- Shows a robot's status at its wrist: it brings the light of eight lamps inside to the outer rim.
- Datum: underside of the wrist's end body, z = 0, on the tool axis.
- The end body is 82 mm across. Its floor is 4 mm thick, with eight 4 mm holes on a 28.5 mm radius, 45° apart, the first at 25° from the camera's side. On that side the body has a flat, 38 mm from the axis, and the camera's hood closes round the rim with about 0.3 mm to spare, hiding some 60° of it.
- Above it a circuit board lies at z = 7. Its lamps hang 1.1 mm down, over the holes.
- Below, the tool flange's face lies at z = −5, also 82 mm across. A boss on it, 49.6 mm across, reaches up to z = 0 and takes all tool loads.
- The ring is bedded in silicone, which must keep splashes out (IP54).
- 5 to 45 °C, occasional knocks. 1,000 a year.

Light has to go down through the floor and then turn outward. One clear moulding does both, so nothing has to be lined up later.

Eight pipes, 3 mm across at the top, rise 5.5 mm through the holes and end 0.4 mm under the lamps. They widen by 1° a side toward the ring, which lets them leave the mould and still clears the holes.

Under the pipes the ring has a 45° cone, from 27 to 30 mm in radius. Polycarbonate reflects totally beyond about 39°, so the bare cone throws light that comes straight down to the rim without a coating. Light that leans inward by more than 6° passes through the cone instead. A wide-beamed lamp loses much of its light that way, so the lamps need brightness in hand. The cone needs air behind it. The middle is therefore recessed, and the part touches the flange's side only with an outer lip 2.6 mm wide.

The ring is 4.8 mm high in a gap of 5. The other 0.2 mm is for silicone, so the flange seats on metal and the plastic carries nothing. The top face gets a thin film of silicone too, all round outside the holes, because water past that joint would run straight to the lamps. Polycarbonate also stands the knocks.

The part in CadQuery (millimetres):

```python
"""Light ring. Each pipe takes a lamp's light down to a polished 45 degree cone, which throws it out to the rim by total reflection.

The brief's z = 0 lies at z = -40 here, the same way up."""

import math
import cadquery as cq

LEAD = 0.5  # lead-in chamfer
WRIST_RING_R = 41  # outside


def tan(degrees):
    return math.tan(math.radians(degrees))


MODULE_FLOOR = -36
MODULE_END = -40
LIGHT_HIGH = 5
LIGHT_BORE = 25
LAMP_R = 28.5
LAMPS = 8
LAMP_START = 25
PIPE_D, PIPE_GAP, PIPE_DRAFT, LIGHT_LIP = 3, 1.5, 1, 1  # a light pipe rises to each lamp and ends this far under the board
LIGHT_BED = 0.2  # the light ring lies in silicone, so that the tool flange seats on metal
TOOL_BOARD_SPACER = 3

LIGHT_FOOT = MODULE_END - LIGHT_HIGH
LIGHT_EDGE = LIGHT_FOOT + LIGHT_BED
PRISM_TOP = MODULE_END - LIGHT_LIP
PRISM_FOOT = PRISM_TOP - PIPE_D
LIGHT_PROFILE = [(LIGHT_BORE, MODULE_END), (LIGHT_BORE + 0.05, PRISM_TOP), (LAMP_R - PIPE_D / 2, PRISM_TOP), (LAMP_R + PIPE_D / 2, PRISM_FOOT),
                 (WRIST_RING_R - 2.7, PRISM_FOOT), (WRIST_RING_R - 2.6, LIGHT_EDGE), (WRIST_RING_R, LIGHT_EDGE), (WRIST_RING_R - 0.1, MODULE_END)]
TOOL_BOARD_Z = MODULE_FLOOR + TOOL_BOARD_SPACER

high = TOOL_BOARD_Z - PIPE_GAP - MODULE_END
ring = (
    cq.Workplane("XZ")
    .polyline(LIGHT_PROFILE)
    .close()
    .revolve(360, (0, 0, 0), (0, 1, 0))
    .edges()
    .filter(lambda e: e.geomType() == "CIRCLE" and abs(e.radius() - (WRIST_RING_R - 2.7)) < 1e-3)
    .fillet(LEAD)
)

pipe = cq.Solid.makeCone(PIPE_D / 2 + high * tan(PIPE_DRAFT), PIPE_D / 2, high)
pipes = (
    cq.Workplane("XY", origin=(0, 0, MODULE_END))
    .polarArray(LAMP_R, LAMP_START, 360, LAMPS)
    .eachpoint(lambda loc: pipe.moved(loc), useLocalCoordinates=True)
)

result = ring.union(pipes)
```
